A mobile robot base carries its payload on two rails above a shell. This part holds the rails up and stands on six posts. Datum: centre of its top face, x lengthwise.
- Posts: 20 mm diameter, M8 threads, at (±262, ±70) and (0, ±101).
- Rails: 25 mm wide along y = ±101, 4 mm above the top face, held by M4 screws at x = ±75 and ±230. Each brings 590 N, at worst all at one inner screw.
- Shell: its 3 mm roof lies on the top face, under rails and covers, and hides the posts' screws.
- Two covers, 356 and 124 x 174 mm, centred at x = −76 and 190. M3 screws at y = ±79, x = −246, −76, 94, 136 and 244. Hands reach the electronics under them; keep a 15 mm sealing rim.
- From below, M4 screws for clips and shields at (±266, ±102), (±140, ±98) and (±40, ±110).
- Room: 580 mm lengthwise, and 260 mm across between the tops of the steering motors.
- Indoors; 100 a year.

The part is a flat bridge with many threads, so I cut it from 8 mm 6061-T6 plate and finish the holes on a mill. It measures 552 x 232 mm, which leaves 14 mm beyond the end posts' centres.

The worst place is an inner rail screw, 75 mm from the middle post in a 262 mm span. There the side strip is 46 mm wide, less a 4 and a 3 mm hole. The moment is 590 x 75 x 187/262 = 31,600 N mm; over 39 x 8²/6 = 416 mm³ that is 76 MPa, under a third of yield.

The plate also gives the M4 screws two diameters of thread, with no inserts. Two windows, 322 x 140 and 90 x 140 mm, leave a 17 mm rim under the covers and a 60 mm bar between them that ties the sides together. The M8 holes are countersunk, because the shell's roof lies flat on the plate, over the posts' screws.

The part in build123d (millimetres):

```python
"""Deck frame. The origin is in the middle of its underside, 8 mm below the brief's datum; z points up."""

from build123d import *

def grid(xs, ys):
    return [(x, y) for x in xs for y in ys]


def both(*sizes):
    return sorted(side * size for size in sizes for side in (-1, 1))


CLEAR = {3: 3.4, 4: 4.5, 5: 5.5, 6: 6.6, 8: 9}  # ISO 273 medium
SINK = 2.24  # an ISO 10642 head, in thread diameters
PLATE_T = 8
DECK, DECK_R = (552, 232), 12
RAIL_Y = 101
POSTS = grid(both(262), both(70)) + grid([0], both(RAIL_Y))
SHIELD_SCREWS = grid(both(40), [110])
RAIL_SCREWS = both(75, 230)
LID_W = 174
LID_RIM = 17
LID_EDGE = 8
LIDS = {"long": (-76, 356, 3), "short": (190, 124, 2)}  # middle, length, screws a side
LEAD_D = 8
CLIP_REACH = 8
LANE_Y = 80
LANE_GUIDE_X = 140
LANE_GUIDE_D = 20
CLIP_X = 266
CLIP_Y = 90


def holes(places, diameter, z=0):
    with Locations(*[(x, y, z) for x, y in places]):
        Hole(diameter / 2)


def countersunk(plane, places, thread):
    with Locations(plane):
        with Locations(*places):
            CounterSinkHole(CLEAR[thread] / 2, SINK * thread / 2, counter_sink_angle=90)


def top(z):
    return Plane.XY.offset(z)


def lid_screws(lid):
    middle, length, count = LIDS[lid]
    return grid([middle + (length - 2 * LID_EDGE) * (k / (count - 1) - 0.5) for k in range(count)], both(LID_W / 2 - LID_EDGE))


def hatches():
    with BuildSketch() as openings:
        for middle, length, _ in LIDS.values():
            with Locations((middle, 0)):
                RectangleRounded(length - 2 * LID_RIM, LID_W - 2 * LID_RIM, 8)
    return openings.sketch


def flat(size, radius, thickness, screws=(), hole=0):
    with BuildPart() as plate:
        with BuildSketch():
            RectangleRounded(*size, radius)
        extrude(amount=thickness)
        if screws:
            holes(screws, hole)
    return plate.part


DECK_TAPS = {3: lid_screws("long") + lid_screws("short"), 4: grid(RAIL_SCREWS, both(RAIL_Y))}
CLIP_TAPS = grid(both(CLIP_X), both(CLIP_Y + LEAD_D / 2 + CLIP_REACH))
GUIDE_TAPS = grid(both(LANE_GUIDE_X), both(LANE_Y + LANE_GUIDE_D / 2 + CLIP_REACH))
SHIELD_TAPS = [(x, side * y) for side in (-1, 1) for x, y in SHIELD_SCREWS]

with BuildPart() as frame:
    add(flat(DECK, DECK_R, PLATE_T))
    extrude(hatches(), PLATE_T, mode=Mode.SUBTRACT)
    countersunk(top(PLATE_T), POSTS, 8)
    for thread, places in DECK_TAPS.items():
        holes(places, thread)
    holes(CLIP_TAPS + GUIDE_TAPS + SHIELD_TAPS, 4)

result = frame.part
```
